A camera head of about 1.1 kg stands over a robot's laptop on two equal supports, one on each side; design that support. Measure from the head's vertical axis and from the centreline of the frame rail's slot. The support's foot bears on a face 167 mm out and takes M4 screws into the slot. The head's ring has its underside 216 mm up, with three 4.5 mm holes 47 mm out, at 0 and ±13.5 mm across; under the ring, an M4 nut sits 48 mm out and 27.5 mm to one side. The shut laptop slides through between the supports, its top edges 148 mm out and 51.5 mm up. The deck under it slides through too, its edges 165 mm out and 20 to 22 mm up; the drawer slides that carry it reach 166.5 mm out, from 10 to 19 mm up. A 3.5 mm camera lead has to be tied down one support. Collisions may load the head with 5 g. Twelve are needed a year.

Two leaning plates brace each other sideways, and each is stiff in its own plane fore and aft, so one bent strip a side is enough. It is laser-cut from 3 mm 5052, which bends well, and bent twice at 4 mm inside radius.

The foot stays upright to 44 mm above the slot, and only then does the strip lean in by 32 degrees. If it leaned from the rail's top edge, 10 mm up, its inside would be 145 mm out at the height of the laptop's top and would foul it. As built, nearly 14 mm stay free there. The upright foot passes the deck with 2 mm to spare and the drawer slide with only 0.5 mm, so nothing may stand proud of its inner face above the rail.

The strip is 72 mm wide, which spreads the three foot screws over 44 mm. The tab under the ring narrows to 38 mm, so that it passes the nut with about 4 mm to spare.

Five windows take out 26 g. The narrow slots below them lie 8 mm from one edge, where a cable tie can go through and round the edge to hold the lead. A separate 12 mm hole is also cut.

CAD program (CadQuery, mm):

```python
"""Head bracket. The right one as it stands: x from the head's axis, z from the floor."""

from math import cos, radians, sin, tan
import cadquery as cq

CLEAR = {2.5: 2.9, 3: 3.4, 4: 4.5, 5: 5.5}  # ISO 273 medium
PLATE_TOP = 92
PROFILE = 20
POST_X = 153
POST_L = 135
RAIL_Z = PLATE_TOP + POST_L + PROFILE / 2
FRAME_X = POST_X + PROFILE / 2
RING_Z = 453
STRUT_T, STRUT_R, STRUT_W, STRUT_ANGLE, STRUT_KNEE = 3, 4, 72, 32, 281
STRUT_Z0, STRUT_TAB_X, STRUT_TAB_W, STRUT_TAB_END = 227, 47, 38, 39
STRUT_FOOT_SCREWS, STRUT_TAB_SCREWS = (-22, 0, 22), (-13.5, 0, 13.5)
STRUT_WINDOWS = [(17, 14), (39, 14), (58, 12), (75, 10), (91, 10)]
STRUT_VENTS, STRUT_EYE = (108, 127, 146, 165, 184), (168, 20, 12)
SHIM_T = 4
STRUT_X = FRAME_X + SHIM_T + STRUT_T
STRUT_TOP_X = STRUT_X - (RING_Z - STRUT_KNEE) * tan(radians(STRUT_ANGLE))
SIDES = (1, -1)

tilt = radians(STRUT_ANGLE)
slope = cq.Plane(
    origin=(STRUT_TOP_X, 0, RING_Z),
    xDir=(sin(tilt), 0, -cos(tilt)),
    normal=(cos(tilt), 0, sin(tilt)),
)  # on the right head bracket: x down its slope, z outward
shoulder = 5  # down the slope, clear of the tab's bend

# The section of the bent sheet, outer face first
knee = (STRUT_X, STRUT_KNEE)
top = (STRUT_TOP_X, RING_Z)
knee_inner = (STRUT_X - STRUT_T, STRUT_KNEE - STRUT_T * tan(tilt / 2))
top_inner = (STRUT_TOP_X - STRUT_T * tan(radians(90 - STRUT_ANGLE) / 2), RING_Z - STRUT_T)
bracket = (
    cq.Workplane("XZ")
    .polyline([
        (STRUT_X, STRUT_Z0),
        knee,
        top,
        (STRUT_TAB_END, RING_Z),
        (STRUT_TAB_END, RING_Z - STRUT_T),
        top_inner,
        knee_inner,
        (STRUT_X - STRUT_T, STRUT_Z0),
    ])
    .close()
    .extrude(STRUT_W / 2, both=True)
)
for (x, z), radius in [
    (knee, STRUT_R + STRUT_T),
    (knee_inner, STRUT_R),
    (top, STRUT_R + STRUT_T),
    (top_inner, STRUT_R),
]:
    bracket = bracket.edges("|Y").edges(cq.selectors.NearestToPointSelector((x, 0, z))).fillet(radius)

# Narrow the tab
bracket = bracket.cut(
    cq.Workplane(slope)
    .pushPoints([(shoulder - 20, s * (STRUT_TAB_W / 2 + 10)) for s in SIDES])
    .box(40, 20, 60)
)

# Windows, vents and eye in the slope
openings = cq.Sketch()
for along, width in STRUT_WINDOWS:
    openings = openings.push([(along, -2)]).rect(width, STRUT_W - 18).reset()
openings = (
    openings.push([(along, -19) for along in STRUT_VENTS])
    .rect(4, 18)
    .reset()
    .vertices()
    .fillet(1.5)
    .reset()
    .push([STRUT_EYE[:2]])
    .circle(STRUT_EYE[2] / 2)
    .reset()
)
bracket = bracket.cut(cq.Workplane(slope).placeSketch(openings).extrude(-STRUT_T))

# Screw holes in the foot and the tab
bracket = bracket.cut(
    cq.Workplane("YZ", origin=(STRUT_X, 0, RAIL_Z))
    .pushPoints([(y, 0) for y in STRUT_FOOT_SCREWS])
    .circle(CLEAR[4] / 2)
    .extrude(-STRUT_T)
)
bracket = bracket.cut(
    cq.Workplane("XY", origin=(STRUT_TAB_X, 0, RING_Z))
    .pushPoints([(0, y) for y in STRUT_TAB_SCREWS])
    .circle(CLEAR[4] / 2)
    .extrude(-STRUT_T)
)

result = bracket
```
